- One of four lifting propellers on a caged toy drone. This type turns anticlockwise seen from above; the other two turn clockwise.
- Shaft: 0.8 mm, plain, its tip 4.0 mm above the fixed motor cap. The propeller is pushed on by hand and must come off with tweezers.
- Duty: 17 g of thrust at 40,000 rpm from no more than 0.75 mN m.
- Room, from the shaft's axis: core wall at 20 mm, rim wall at 20.8 mm, next rotor's axis at 44 mm. The cage's lattice is at least 11 mm above the motor cap.
- It will strike carpet, debris and the cage in crashes.
- Places for this type are marked with one raised pip; the other type's have two.
- 400,000 a year.

The core wall sets the diameter: 36.9 mm tip to tip leaves about 1.5 mm there and 7.1 mm to the next rotor. Two blades, up to 6.6 mm wide in plan, twist from about 30 degrees at the root to 10 at the tip, a pitch of about 21 mm over the outer half.

It is moulded in PP, which bends in a crash. Each blade weighs about 0.06 g with its centre at 11 mm, so at 40,000 rpm it pulls 0.00006 x 0.011 x 4,190² = 12 N, about 5 MPa at the root.

The bore is blind and 3.3 mm deep. The shaft bottoms in it, which sets the hub 0.7 mm above the motor cap. Three flats, each 0.04 mm tight, grip the shaft and spare the 4 mm hub from a full ring of pressure.

Two lugs give the tweezers a hold. One pip on each blade's root matches the marked places.

The part in build123d (millimetres):

```python
"""Propeller A. z = 0 is the plane of the blades, 2.9 mm above the motor cap, and +z is up; CAP_TOP_Z, MOTOR_Z and PROP_Z are heights above the drone's feet."""

import math
from build123d import *

WALL = 0.8
PLAY = 0.1  # a side, in seats and slots
CRUSH = 0.04  # a side, on the ribs and flats of press fits
LEAD_IN = 0.3
CAP_TOP_Z = 22.7
PIP_D = 1
PIP_PITCH = 1.6
BLADE_PIP_R = 5
BLADE_PIP_Z = 1
PIPS = (1, 2, 1, 2)
MOTOR_L = 15
SHAFT_D = 0.8
SHAFT_OUT = 4.8
MOTOR_Z = CAP_TOP_Z - WALL - MOTOR_L
PROP_D, PROP_Z, HUB_D, HUB_Z, DIMPLE_H = 37, 25.6, 4, (-2.2, 1.9), 0.1
BORE_TOP = MOTOR_Z + MOTOR_L + SHAFT_OUT - PROP_Z  # the shaft bottoms in the hub
BLADE = [(1, 1.3, 1.3, 30), (3.5, 1.6, 1.6, 32), (6, 2.2, 2.2, 27), (8.5, 2.7, 2.7, 21), (11, 3.1, 3.1, 17), (13.5, 3.3, 3.3, 14),
         (15.5, 3.2, 3.2, 12), (17, 2.8, 2.8, 11), (18, 2, 2, 10), (PROP_D / 2 - 0.05, 0.8, 0.8, 10)]  # 21 mm pitch
BLADE_T, BLADE_EDGE, BLADE_CAMBER = 0.7, 0.4, 0.04
HUB_WAIST, LUG_R, LUG_W = 1.2, 2.8, 0.9
UP = (Align.CENTER, Align.CENTER, Align.MIN)
DOWN = (Align.CENTER, Align.CENTER, Align.MAX)
OUT = (Align.MIN, Align.CENTER)


def slope(degrees):
    return math.tan(math.radians(degrees))


def turned(angles):
    return Locations(*[Rot(0, 0, a) for a in angles])


def pips(count, radius, top, depth):
    """A row of pips along +x from radius; they stand to height top, and are rooted depth below it."""
    with BuildPart() as row:
        with Locations(*[(radius + k * PIP_PITCH, 0, top) for k in range(count)]):
            Cone(PIP_D / 2, PIP_D / 2 - depth * slope(5), depth, align=DOWN)
    return row.part


def crush_bore(d, crush=CRUSH):
    """The hole for a round part of diameter d: three flats give way as it goes in, and spare the wall round them."""
    with BuildSketch() as bore:
        Circle(d / 2 + PLAY)
        RegularPolygon(d / 2 - crush, 3, major_radius=False, rotation=90, mode=Mode.INTERSECT)
    return bore.sketch


def blade_section(radius, leading, trailing, angle):
    """A cambered section across the blade that lies along +x."""
    rise, arch = slope(angle), BLADE_CAMBER * (leading + trailing)
    thick = BLADE_T / math.cos(math.radians(angle))
    nose, tail, middle = leading, -trailing, (leading - trailing) / 2
    with BuildSketch(Plane.YZ.offset(radius)) as section:
        with BuildLine():
            for side in (1, -1):
                ThreePointArc((nose, nose * rise + side * BLADE_EDGE / 2), (middle, middle * rise + side * thick / 2 + arch * (side > 0)),
                              (tail, tail * rise + side * BLADE_EDGE / 2))
            for edge in (nose, tail):
                Line((edge, edge * rise - BLADE_EDGE / 2), (edge, edge * rise + BLADE_EDGE / 2))
        make_face()
    return section.sketch


count = PIPS[0]

sections = [blade_section(*row) for row in BLADE]
with BuildPart() as blade:
    loft(sections)
    add(pips(count, BLADE_PIP_R, BLADE_PIP_Z, BLADE_PIP_Z))
with BuildPart() as prop:
    with BuildSketch(Plane.XZ) as hub:
        low, high = HUB_Z
        Polygon((0, low), (HUB_D / 2 - 0.05, low), (HUB_D / 2, -HUB_WAIST), (HUB_D / 2, HUB_WAIST), (HUB_D / 2 - 0.05, high), (0, high), align=None)
        fillet(hub.vertices().group_by(Axis.Y)[-1].sort_by(Axis.X)[-1], 0.5)
    revolve(axis=Axis.Z)
    with turned((0, 180)):
        add(blade.part)
    # lugs for the tweezers
    with BuildSketch():
        with PolarLocations(HUB_D / 4, 2, 90):
            Rectangle(LUG_R - HUB_D / 4, LUG_W, align=OUT)
    extrude(amount=high - 0.6, taper=3)
    extrude(Plane.XY.offset(low) * crush_bore(SHAFT_D), amount=BORE_TOP - low, mode=Mode.SUBTRACT)
    with Locations((0, 0, low)):
        Cone(SHAFT_D / 2 + 2 * PLAY, SHAFT_D / 2 - PLAY, LEAD_IN, align=UP, mode=Mode.SUBTRACT)
    with Locations((0, 0, high)):
        Cylinder(SHAFT_D / 2, DIMPLE_H, align=DOWN, mode=Mode.SUBTRACT)

result = prop.part
```
